Two gears of a servo turn one above the other on one pin. Heights are in mm above the base.

- Both gears have bores of 2.01. The lower one fills z 24.8 to 27.9, the upper one z 27.9 to 34.55. They turn at different speeds, greased.
- A brass bush of bore 2.00 holds each end of the pin. The lower bush opens at z 24.8 above a floor at z 22.6; the upper one opens at z 34.7 below a ceiling at z 36.9.
- At stall the upper gear pushes sideways with 292 N at z 29.8 and 116 N at z 33.65, in directions 43° apart.
- The pin is dropped in by hand from above, and comes out again when gears are changed.

The bores leave room for about 2 mm of steel, so strength has to come from the material. With the forces taken as points, the lower bush carries 154 N, and the pin bends by 154 x 5.0 / 0.77 mm³ = 1,000 MPa. That calls for through-hardened 100Cr6, at 60 HRC.

A step or groove would raise that stress, so the pin is plain. One ground diameter of 1.99 mm serves everywhere: snug in the bushes with 0.01 mm of play, and free in the gears with 0.02 mm.

It is 14.1 mm long in a room of 14.3 mm. Floor and ceiling shut it in, and no clip or press is needed. Chamfers of 0.2 mm lead it into gears and bushes from either end. It is cut from wire and pointed in one blow, then hardened and ground centreless.

CAD program (CadQuery, mm):

```python
"""Long pin. Its origin is the centre of its lower end, which is drawn at z 22.7 above the servo's base, midway in its float."""

import cadquery as cq

DECK_UNDER = 22.6


class Gear:
    def __init__(self, module, teeth, shift, tip_d, backlash):
        self.module = module
        self.teeth = teeth
        self.shift = shift
        self.tip_d = tip_d
        self.backlash = backlash  # comes off the tooth's thickness


class Compound_gear:
    """A wheel that is pressed on the turned-down teeth of its pinion."""
    def __init__(self, wheel, face, pinion, shank_d, pilot_d):
        self.wheel = wheel
        self.face = face
        self.pinion = pinion
        self.shank_d = shank_d
        self.pilot_d = pilot_d


class Bush:
    """A knurled brass bush, and the boss that it is pressed into."""
    def __init__(self, d, length, boss_d):
        self.d = d
        self.length = length
        self.boss_d = boss_d


PINION_PLAY = 0.01
FINE_PLAY = 0.04
THIRD_PLAY = 0.03
FINE_PINION, FINE_WHEEL = Gear(0.3, 11, 0.45, 4.1, PINION_PLAY), Gear(0.3, 51, -0.45, 15.6, FINE_PLAY)  # the first two meshes
FIRST = Compound_gear(FINE_WHEEL, 0.8, FINE_PINION, 3.5, 3)
SECOND = Compound_gear(FINE_WHEEL, 1.3, Gear(0.4, 9, 0.5, 4.7, PINION_PLAY), 4, 3.3)
THIRD = Compound_gear(Gear(0.4, 37, -0.24, 15.4, THIRD_PLAY), 3.1, Gear(0.5, 11, 0.4, 6.8, PINION_PLAY), 5.9, 5)
OUTPUT_FACE = 3.8
GEAR_GAP = 0.4
PROUD = 0.2  # of a pinion beyond its wheel: only the pinions' ends bear
PIN_D, PIN_CHAMFER, PIN_FLOAT = 1.99, 0.2, 0.1  # a plain pin, snug in its bushes
LONG_BUSH, SHORT_BUSH = Bush(5, 2.2, 7.6), Bush(4, 1.3, 6.2)  # for the middle pin; for the second gear
FIRST_PINION_Z = DECK_UNDER + LONG_BUSH.length
FIRST_WHEEL_Z = FIRST_PINION_Z + PROUD
SECOND_WHEEL_Z = FIRST_WHEEL_Z + FIRST.face + GEAR_GAP
OUTPUT_Z = SECOND_WHEEL_Z + SECOND.face + GEAR_GAP  # here the third pinion stands on the first, too
THIRD_WHEEL_Z = OUTPUT_Z + OUTPUT_FACE + GEAR_GAP
UPPER_BEARING_Z = THIRD_WHEEL_Z + THIRD.face + GEAR_GAP
BUSHES_TOP = UPPER_BEARING_Z + SHORT_BUSH.length
LONG_PIN = BUSHES_TOP - DECK_UNDER - 2 * PIN_FLOAT

result = (
    cq.Workplane("XY")
    .circle(PIN_D / 2)
    .extrude(LONG_PIN)
    .edges("%CIRCLE")
    .chamfer(PIN_CHAMFER)
)
```
